Shaft for a 1 kW servo motor: 12 N m peak, 2,500 rpm, 10,000 a year. Zero is the mounting face, rearwards positive.

- Output: 22 h6, ending at -57; key 6 x 6 x 40 starting 2.5 mm from the end, 24.5 mm over shaft and key; M6 thread 22 deep. Belt pull 490 N at -34.5, thrust 196 N inwards.
- Lip seal for a 25 mm shaft, -3.5 to 3.5, in oil mist.
- Front bearing, 25 mm bore, 5.5 to 20.5, held both ways on the shaft, with a 1.2 mm circlip in front. It is pressed on from the front.
- Rotor pack, bore 30 ±0.035 mm, 32 to 86, pressed on warm from the rear. The fit alone carries the torque.
- Rear bearing, 20 mm bore, 95.3 to 109.3.
- Encoder on a 1:10 cone, 9 mm across at 117, ending at 130, with an M4 screw 12 mm deep. The hole ahead of it is 16 mm.

Everything that turns is centred on this piece, so it is turned from C45 bar and then ground between two 60° centres, which sit in the mouths of the end threads.

The diameters step up from both ends to a collar at 25 to 32, which reaches its full 34 mm at 26.5. The pack is pressed against its rear side. Its seat is 30.06 mm, at least 0.01 mm tight in the largest bore, so it needs no keyway or circlip. At the collar the seat has a groove at 32 to 34, 0.3 mm deep, like those at the bearings: without it the grinding wheel leaves a fillet of some tenths of a millimetre there, and the pack can't sit flat. The groove lies under the pack's 3 mm end ring, which is bored loose, so the fit loses no grip. A 31 mm step in front of the collar stops the front bearing.

The seal's track is ground to 24.8 mm, so the bearing passes it without a scratch; the 25 mm seal still grips. Behind the rear bearing a 14 mm neck leads to the cone.

Strength is no worry. In the circlip groove, 23.9 mm across, the belt's 490 N x 40 mm makes 15 MPa. The keyway is a tight 6 P9, so the key stays in when the pulley comes off.

The model, in CadQuery:

```python
"""Shaft."""

import math
import cadquery as cq

LEAD_IN = 0.5
PITCH = {3: 0.5, 4: 0.7, 5: 0.8, 6: 1}
DRILL_POINT = 118
FLANGE_T = 14
SEAL_D = 25
FRONT_BEARING = (25, 52, 15)  # 6205, the fixed bearing
FRONT_BEARING_AT = 5.5
FRONT_BEARING_END = FRONT_BEARING_AT + FRONT_BEARING[2]
HOUSING_AT, HOUSING_L = FLANGE_T, 90
REAR_AT = HOUSING_AT + HOUSING_L
REAR_BEARING = (20, 47, 14)  # 6204, the floating bearing
REAR_SEAT_FLOOR = 7.5
WAVE_H = 2.2
REAR_BEARING_END = REAR_AT + REAR_SEAT_FLOOR - WAVE_H
REAR_BEARING_AT = REAR_BEARING_END - REAR_BEARING[2]
SHEET, LAMINATIONS = 0.5, 96
STACK = SHEET * LAMINATIONS
STACK_AT = HOUSING_AT + (HOUSING_L - STACK) / 2
CORE_BORE = 30
END_RING_T = 3
PACK_AT, PACK = STACK_AT - END_RING_T, STACK + 2 * END_RING_T
SHAFT_D, SHAFT_OUT, SHAFT_SHOULDER, SHAFT_CHAMFER = 21.99, 57, 7, 0.7  # 22 h6
KEY = (6, 6, 40)
KEY_DEPTH = 3.5
KEY_FROM_END = 2.5
KEYWAY_W, KEYWAY_L = KEY[0] - 0.035, KEY[2] + 0.2  # 6 P9: the key sits tight
END_THREAD, END_DRILL = 22, 26
CENTRES, CENTRE_ANGLE, GUARD_D, GUARD_ANGLE = {4: (4.3, 3.2, 6.7), 6: (6.4, 5, 9.6)}, 60, 10.5, 120  # DIN 332 D: bore, its depth, mouth of the cone
TRACK_D, TRACK_END, TRACK_RAMP = SEAL_D - 0.2, 1.5, 1  # the bearing passes the seal's track without touching it
FRONT_JOURNAL, REAR_JOURNAL = FRONT_BEARING[0] + 0.01, REAR_BEARING[0] + 0.01  # k5
SHAFT_CLIP_GROOVE = 23.9
SHAFT_CLIP_SLOT = 1.3
FRONT_ABUTMENT_D, COLLAR_D, COLLAR_AT, REAR_ABUTMENT_D = 31, 34, 25, 26
CORE_SEAT_D, CORE_SEAT_END = CORE_BORE + 0.06, PACK_AT + PACK + 2.5  # h6; the riveted pack is pressed on at 200 C
NECK_D, TAPER_AT, TAPER_D, TAPER_L, TAPER = 14, 117, 9, 13, 0.1  # the encoder's 9 mm 1:10 cone
TAIL_THREAD, TAIL_DRILL = 13.5, 16
RELIEF_W, RELIEF_DEPTH = 2, 0.3


def lean(height, angle):
    return height * math.tan(math.radians(angle))


def half_section(points):
    """Corners (r, z), to be revolved about z."""
    return cq.Workplane("XZ").polyline(points).close()


def tapped_hole(size, thread, drilled):
    """The room of a blind tapped hole, from z = 0 down."""
    r, core = size / 2, (size - PITCH[size]) / 2
    return half_section([(0, 0), (r, 0), (r, -thread), (core, -thread), (core, -drilled), (0, -drilled - lean(core, 90 - DRILL_POINT / 2))]).revolve()


def centre_hole(size):
    """The room of a 60 degree centre in the mouth of a tapped hole, from z = 0 down."""
    bore, depth, mouth = CENTRES[size]
    cone = lean((mouth - bore) / 2, 90 - CENTRE_ANGLE / 2)
    return half_section([(0, 0), (mouth / 2, 0), (bore / 2, -cone), (bore / 2, -depth), (0, -depth - lean(bore / 2, 90 - DRILL_POINT / 2))]).revolve()


TAIL_END = TAPER_AT + TAPER_L
KEY_AT = KEY_FROM_END + KEY[2] / 2 - SHAFT_OUT
KEYWAY_FLOOR = SHAFT_D / 2 - KEY_DEPTH
GROUND_SEATS = [  # diameter, from, to
    (SHAFT_D, -SHAFT_OUT, -SHAFT_SHOULDER), (TRACK_D, -SHAFT_SHOULDER, TRACK_END), (FRONT_JOURNAL, TRACK_END + TRACK_RAMP, FRONT_BEARING_END),
    (CORE_SEAT_D, PACK_AT, CORE_SEAT_END), (REAR_JOURNAL, REAR_BEARING_AT, REAR_BEARING_END)]
RELIEFS = [(FRONT_JOURNAL - 2 * RELIEF_DEPTH, FRONT_BEARING_END - RELIEF_W), (CORE_SEAT_D - 2 * RELIEF_DEPTH, PACK_AT), (REAR_JOURNAL - 2 * RELIEF_DEPTH, REAR_BEARING_AT)]  # for the grinding wheel: diameter, from


def shaft_profile():
    """Corners (r, z) from the output end to the encoder's cone."""
    out, track, front, core, rear = (d / 2 for d, *_ in GROUND_SEATS)
    c = LEAD_IN
    return [
        (out - SHAFT_CHAMFER, -SHAFT_OUT), (out, SHAFT_CHAMFER - SHAFT_OUT), (out, -SHAFT_SHOULDER), (track - c, -SHAFT_SHOULDER), (track, 3 * c - SHAFT_SHOULDER),
        (track, TRACK_END), (front, TRACK_END + TRACK_RAMP), (front, FRONT_BEARING_END),
        (FRONT_ABUTMENT_D / 2, FRONT_BEARING_END), (FRONT_ABUTMENT_D / 2, COLLAR_AT), (COLLAR_D / 2, COLLAR_AT + (COLLAR_D - FRONT_ABUTMENT_D) / 2), (COLLAR_D / 2, PACK_AT),
        (core, PACK_AT), (core, CORE_SEAT_END - 3 * c), (core - c, CORE_SEAT_END), (REAR_ABUTMENT_D / 2, CORE_SEAT_END), (REAR_ABUTMENT_D / 2, REAR_BEARING_AT),
        (rear, REAR_BEARING_AT), (rear, REAR_BEARING_END - c), (rear - c, REAR_BEARING_END), (NECK_D / 2, REAR_BEARING_END), (NECK_D / 2, TAPER_AT - RELIEF_W),
        (TAPER_D / 2 + TAPER * RELIEF_W / 2, TAPER_AT - RELIEF_W), (TAPER_D / 2 - TAPER * TAPER_L / 2, TAIL_END)]


shaft = half_section([(0, -SHAFT_OUT), *shaft_profile(), (0, TAIL_END)]).revolve()

for d, start, width in [*[(d, z, RELIEF_W) for d, z in RELIEFS], (SHAFT_CLIP_GROOVE, FRONT_BEARING_AT - SHAFT_CLIP_SLOT, SHAFT_CLIP_SLOT)]:
    shaft = shaft.cut(cq.Workplane("XY", origin=(0, 0, start)).circle(COLLAR_D).circle(d / 2).extrude(width))

keyway = (
    cq.Workplane(cq.Plane(origin=(KEYWAY_FLOOR, 0, KEY_AT), xDir=(0, 0, 1), normal=(1, 0, 0)))
    .slot2D(KEYWAY_L, KEYWAY_W)
    .extrude(KEY[1])
)
shaft = shaft.cut(keyway)

shaft = shaft.faces("<Z").workplane(origin=(0, 0, 0)).cskHole(2, GUARD_D, GUARD_ANGLE, depth=END_THREAD)
for room in (tapped_hole(6, END_THREAD, END_DRILL), centre_hole(6)):
    shaft = shaft.cut(room.rotate((0, 0, 0), (1, 0, 0), 180).translate((0, 0, -SHAFT_OUT)))
for room in (tapped_hole(4, TAIL_THREAD, TAIL_DRILL), centre_hole(4)):
    shaft = shaft.cut(room.translate((0, 0, TAIL_END)))

result = shaft
```
